This is the foot and valve block of an upright, hand-pumped 196 kN jack. Heights are from its underside, positions from the jack's axis. It stands within a 190 x 164 mm plate, which has two 8.4 mm screw holes, 24 mm to either side of the axis and 63 mm behind it, and carries:

- the cylinder, 60 mm bore, whose 70 mm foot stands at height 28, with an M75 x 2 thread engaged from 41 to 55;
- the tank shell round it, 111 mm outside and 106.4 mm inside, rim at height 40;
- the upright pump, M20 x 1.5, 76 mm to the right, sealed at height 25;
- two upright links, 18 mm wide and 22.7 mm apart, on an 8 mm pin 22 mm behind the pump's axis at height 29.2, pulling up with 7.5 kN.

Inside are inlet and outlet valves with 6 mm balls, and release and overload valves worked from the front. Oil: 69 MPa, 77 MPa at overload. Damp workshops; 3,000 a year.

Bosses stand out on several sides of a round collar, and milling that from a block would turn much of it into chips. So the base is sand cast in ductile iron with 2° of draft, and 2.5 mm of stock on the sole and the deck for machining.

Oil under the cylinder's foot lifts it with 69 MPa x 1,021 mm² = 70 kN, which the 14 mm of engaged M75 x 2 thread holds. A 106 mm spigot with an O-ring groove seals the shell.

Oil ways are straight drillings. The 4 mm suction and 6 mm delivery galleries start at the pump boss's end face, where threads take plugs. The outlet ball's pocket is half under the cylinder's rim, which keeps the ball in.

Above 17 mm the pump boss is stepped back, so the links can stand upright beside a narrow lug. Two 8.4 mm holes at the back take M8 screws through the plate.

The part in build123d (millimetres):

```python
"""Jack base."""

from math import cos, hypot, radians, sin, sqrt, tan
from build123d import *

M8_HOLE = 8.4
JACK_SCREWS = [(side * 24, 63) for side in (-1, 1)]  # they hold the jack in place on the plate
SOLE_L, SOLE_W, SOLE_T, SOLE_R, DRAFT, STOCK = 124, 144, 8, 16, 2, 2.5
SHELL_D = 111
DECK_Z = 40
SPIGOT_Z = 55
FLOOR_Z = 28
SPIGOT_D, SPIGOT_GROOVE_D, SPIGOT_GROOVE_Z, GROOVE_W = 106, 101.8, 45, 3.8  # O-ring 101 x 3
SPIGOT = [(SPIGOT_D, DECK_Z), (SPIGOT_D, SPIGOT_Z - 1), (SPIGOT_D - 1, SPIGOT_Z)]
SOCKET_THREAD = 75
SOCKET_CORE = 72.9
SOCKET_RELIEF_D = 75.5
SOCKET_RELIEF = (38, 41)
PILOT_BORE = 70
SOCKET_BORE = [(SOCKET_CORE, SPIGOT_Z), (SOCKET_CORE, SOCKET_RELIEF[0]), (PILOT_BORE + 1.4, SOCKET_RELIEF[0]), (PILOT_BORE, SOCKET_RELIEF[0] - 2), (PILOT_BORE, FLOOR_Z)]
PUMP_X, PUMP_FACE, PUMP_BOSS_W, PUMP_BOSS_R = 76, 91, 32, 11
LUG_W, LUG_Y, LUG_END, STEP_W, STEP_Z = 19, 22, 33, 6, 17  # the boss is stepped back, so that the links stand upright
VALVE_FACE, VALVE_BOSS, PAD = -69, (14.5, 54, 35), (-61, 38, 37)  # boss: middle, width, height; pad: face, width, height
RIB_ANGLE, RIB_W, RIB_TOP, RIB_END, CAST_R = 57, 9, 24, 80, 4
SCREW_SPOT_D, SCREW_SPOT_Z = 14, 6.5  # spot faces for the jack's screws
PUMP_THREAD, PUMP_PITCH, PUMP_FLOOR, PUMP_TAP_Z = 20, 1.5, 25, 27.3
POCKET_D = 7
INLET_DEPTH = 4.7
OUTLET_DEPTH = 6
WAY_D = 4
DROP_D = 3
GALLERY_D = 6
WAY_DRILL, WAY_REAMED = 3.8, 4  # each seat is reamed round, and coined with a ball before the jack is built
TANK_R, SUCTION_Y, SUCTION_Z, DELIVERY_Y, DELIVERY_Z, DROP_Y = 44.5, -3.5, 13, 6.5, 7.5, 5.3
OUTLET_X = 30
INLET, OUTLET = (PUMP_X, SUCTION_Y, PUMP_FLOOR, INLET_DEPTH, SUCTION_Z), (OUTLET_X, DELIVERY_Y, FLOOR_Z, OUTLET_DEPTH, DELIVERY_Z)
PLUG_THREAD, PLUG_PITCH, PLUG_TAP, PLUG_DEPTH = 8, 1, 9.5, 11
RELEASE_Z, RELEASE_PICKUP, RELEASE_THREAD, RELEASE_PITCH = 22, -24, 10, 1
GLAND_D = 12
GLAND_MOUTH = 13.8
GLAND_DEPTH = 9
RELEASE_TAP = 24.5
RELEASE_DEPTH = 28.5
GLAND_CONE = GLAND_MOUTH / 2 / tan(radians(30))
RELIEF_X, RELIEF_Z, RELIEF_PICKUP, RELIEF_THREAD, RELIEF_PITCH = 25, 19, -4, 12, 1.5
SPOT_D = 18
SPOT_DEPTH = 3
RELIEF_TAP = 31
RELIEF_DEPTH = 49
INSERT_THREAD, INSERT_PITCH, INSERT_TAP, INSERT_FLOOR, FEED_D = 10, 1, 57.3, 59, 5.5  # the overload valve's seat screws in on a copper ring
VALVE_WAYS = [(x, feed, -sqrt(TANK_R**2 - x**2), z) for x, feed, z in ((0, RELEASE_PICKUP, RELEASE_Z), (RELIEF_X, RELIEF_PICKUP, RELIEF_Z))]
POINT = tan(radians(31)) / 2  # length of a 118 degree drill point per mm of diameter
PUMP_L = 51.5
PUMP_Z = PUMP_FLOOR + 1.5
HEAD_PIN = 15
PIVOT_HOLE = 8.1
PIVOT_Z = PUMP_Z + PUMP_L + HEAD_PIN
LEVER_ARM = 20
HANDLE_DIP = 18
LINK_L = 70
FULCRUM_Y, FULCRUM_Z = LEVER_ARM * cos(radians(HANDLE_DIP)), PIVOT_Z + LEVER_ARM * sin(radians(HANDLE_DIP))
LUG_Z = FULCRUM_Z - sqrt(LINK_L**2 - (LUG_Y - FULCRUM_Y) ** 2)
UP = (Align.CENTER, Align.CENTER, Align.MIN)


def turned(*sections):
    """A body of revolution about z from half sections of (diameter, height)."""
    with BuildPart() as body:
        with BuildSketch(Plane.XZ):
            with BuildLine():
                Polyline([(d / 2, z) for section in sections for d, z in section], close=True)
            make_face()
        revolve(axis=Axis.Z)
    return body.part


def groove(d, outer, start, end):
    add(turned([(d, start), (outer, start), (outer, end), (d, end)]), mode=Mode.SUBTRACT)


def drill(at, along, d, depth, point=True):
    hole = turned([(0, -2), (d, -2), (d, depth), (0, depth + POINT * d * point)])
    add(Plane(at, z_dir=along) * hole, mode=Mode.SUBTRACT)


def arched_boss(width, height, reach):
    """A drafted boss with a rounded top that stands out from the jack's axis along -y."""
    with BuildPart() as boss:
        with BuildSketch():
            Rectangle(width, reach, align=(Align.CENTER, Align.MAX))
        extrude(amount=height, taper=DRAFT)
        fillet(boss.edges().filter_by(Axis.Y).group_by(Axis.Z)[-1], 11)
        fillet(boss.faces().sort_by(Axis.Y)[0].edges().sort_by(Axis.Z)[1:], 1.5)
    return boss.part


def corner_ribs():
    with BuildPart() as ribs:
        with BuildSketch(Plane.XY.offset(SOLE_T - 1)):
            SlotOverall(2 * RIB_END, RIB_W)
        extrude(amount=RIB_TOP, taper=2 * DRAFT)
        add(turned([(0, 0), (2 * RIB_END + 2, 0), (2 * RIB_END + 2, SOLE_T + 3), (SHELL_D, RIB_TOP), (0, RIB_TOP)]), mode=Mode.INTERSECT)
    return ribs.part


def base_casting():
    """The jack base as cast, with stock on the sole, the deck, the spigot and the pump's face."""
    lean = tan(radians(DRAFT))
    spread, reach = (DECK_Z + STOCK) * lean, PUMP_FACE + STOCK + 1
    with BuildPart() as casting:
        with BuildSketch(Plane.XY.offset(-STOCK)) as plan:  # collar, pump boss and link lug
            Circle(SHELL_D / 2 + spread)
            with Locations((0, -STEP_W / 2)):
                RectangleRounded(reach, PUMP_BOSS_W - STEP_W + 2 * spread, PUMP_BOSS_R, align=(Align.MIN, Align.CENTER))
            with Locations((PUMP_X, 0)):
                RectangleRounded(LUG_W + 2 * spread, LUG_END + spread, CAST_R, align=(Align.CENTER, Align.MIN))
            fillet(plan.vertices().filter_by_position(Axis.X, 0, SOLE_L / 2), CAST_R)
        extrude(amount=DECK_Z + 2 * STOCK, taper=DRAFT)
        with BuildSketch(Plane.XY.offset(DECK_Z + STOCK)):
            Circle(SPIGOT_D / 2 + 2)
        extrude(amount=SPIGOT_Z - DECK_Z, taper=DRAFT)
        with BuildSketch(Plane.XY.offset(-STOCK)):  # sole, with a web to the lug
            RectangleRounded(SOLE_L, SOLE_W, SOLE_R)
            Rectangle(PUMP_X, LUG_END - CAST_R, align=Align.MIN)
        extrude(amount=SOLE_T + STOCK, taper=DRAFT)
        ledge = casting.edges().filter_by_position(Axis.Z, SOLE_T - 0.01, SOLE_T + 0.01)
        fillet(ledge.filter_by(lambda e: hypot((e @ 0.5).X, (e @ 0.5).Y) < SOLE_L / 2 - 1), CAST_R - 1)
        for feature, turn in ((arched_boss(*PAD[1:], -PAD[0]), -90), (corner_ribs(), RIB_ANGLE), (corner_ribs(), -RIB_ANGLE)):
            add(feature, rotation=(0, 0, turn))
            fillet(casting.edges(Select.NEW), CAST_R / 2)
        with Locations((VALVE_BOSS[0], 0)):
            add(arched_boss(*VALVE_BOSS[1:], -VALVE_FACE + RELEASE_Z * lean))
        with BuildSketch(Plane.XY.offset(-STOCK)):  # below the links the boss has its full width, round the delivery gallery
            RectangleRounded(reach, PUMP_BOSS_W / 2 + spread, CAST_R, align=Align.MIN)
        extrude(amount=STEP_Z + STOCK, taper=DRAFT)
    return casting.part


down, back, left = (0, 0, -1), (0, 1, 0), (-1, 0, 0)
with BuildPart() as base:
    add(base_casting())
    split(bisect_by=Plane.XY)
    split(bisect_by=Plane.YZ.offset(PUMP_FACE), keep=Keep.BOTTOM)
    add(turned([(250, DECK_Z)], SPIGOT, [(0, SPIGOT_Z), (0, 60), (250, 60)]), mode=Mode.SUBTRACT)
    groove(SPIGOT_GROOVE_D, SHELL_D, SPIGOT_GROOVE_Z, SPIGOT_GROOVE_Z + GROOVE_W)
    # cylinder socket
    add(turned(SOCKET_BORE, [(0, FLOOR_Z), (0, SPIGOT_Z)]), mode=Mode.SUBTRACT)
    drill((0, 0, SPIGOT_Z), down, SOCKET_THREAD, SPIGOT_Z - SOCKET_RELIEF[0], point=False)
    groove(SOCKET_CORE, SOCKET_RELIEF_D, *SOCKET_RELIEF)
    # pump port
    drill((PUMP_X, 0, DECK_Z), down, PUMP_THREAD - PUMP_PITCH, DECK_Z - PUMP_FLOOR, point=False)
    drill((PUMP_X, 0, DECK_Z), down, PUMP_THREAD, DECK_Z - PUMP_TAP_Z, point=False)
    # inlet and outlet valves, each over its plugged gallery
    for (x, y, floor, pocket, z), d, end in ((INLET, WAY_D, TANK_R), (OUTLET, GALLERY_D, OUTLET_X)):
        drill((x, y, floor), down, POCKET_D, pocket)
        drill((x, y, floor), down, WAY_DRILL, floor - z)
        drill((x, y, floor), down, WAY_D, pocket + WAY_REAMED, point=False)
        drill((PUMP_FACE, y, z), left, d, PUMP_FACE - end + 2)
        drill((PUMP_FACE, y, z), left, PLUG_THREAD - PLUG_PITCH, PLUG_DEPTH)
        drill((PUMP_FACE, y, z), left, PLUG_THREAD, PLUG_TAP, point=False)
    drill((TANK_R, SUCTION_Y, SPIGOT_Z), down, WAY_D, SPIGOT_Z - SUCTION_Z)
    drill((PUMP_X, DROP_Y, PUMP_FLOOR), down, DROP_D, PUMP_FLOOR - DELIVERY_Z)
    # release valve
    mouth = (0, VALVE_FACE, RELEASE_Z)
    drill(mouth, back, GLAND_D, GLAND_DEPTH, point=False)
    drill(mouth, back, RELEASE_THREAD, RELEASE_TAP, point=False)
    drill(mouth, back, RELEASE_THREAD - RELEASE_PITCH, RELEASE_DEPTH)
    drill(mouth, back, WAY_DRILL, RELEASE_PICKUP - VALVE_FACE + 1)
    drill(mouth, back, WAY_D, RELEASE_DEPTH + WAY_REAMED, point=False)
    with Locations(Plane(mouth, z_dir=back).offset(-1)):  # lead-in for the stem's O-ring
        Cone(GLAND_MOUTH / 2 + tan(radians(30)), 0, GLAND_CONE + 1, align=UP, mode=Mode.SUBTRACT)
    # overload valve
    mouth = (RELIEF_X, VALVE_FACE, RELIEF_Z)
    drill(mouth, back, SPOT_D, SPOT_DEPTH, point=False)
    drill(mouth, back, RELIEF_THREAD, RELIEF_TAP, point=False)
    drill(mouth, back, RELIEF_THREAD - RELIEF_PITCH, RELIEF_DEPTH)
    drill(mouth, back, INSERT_THREAD, INSERT_TAP, point=False)
    drill(mouth, back, INSERT_THREAD - INSERT_PITCH, INSERT_FLOOR, point=False)
    drill(mouth, back, FEED_D, RELIEF_PICKUP - VALVE_FACE + 2)
    # both take oil from the cylinder's floor and return it to the reservoir
    for x, pickup, outlet, z in VALVE_WAYS:
        drill((x, pickup, FLOOR_Z), down, DROP_D, FLOOR_Z - z + 1)
        drill((x, outlet, SPIGOT_Z), down, WAY_D, SPIGOT_Z - z)
    drill((PUMP_FACE, LUG_Y, LUG_Z), left, PIVOT_HOLE, 2 * (PUMP_FACE - PUMP_X))
    for x, y in JACK_SCREWS:
        drill((x, y, SOLE_T), down, SCREW_SPOT_D, SOLE_T - SCREW_SPOT_Z, point=False)
        drill((x, y, SOLE_T), down, M8_HOLE, SOLE_T + 1)

result = base.part
```
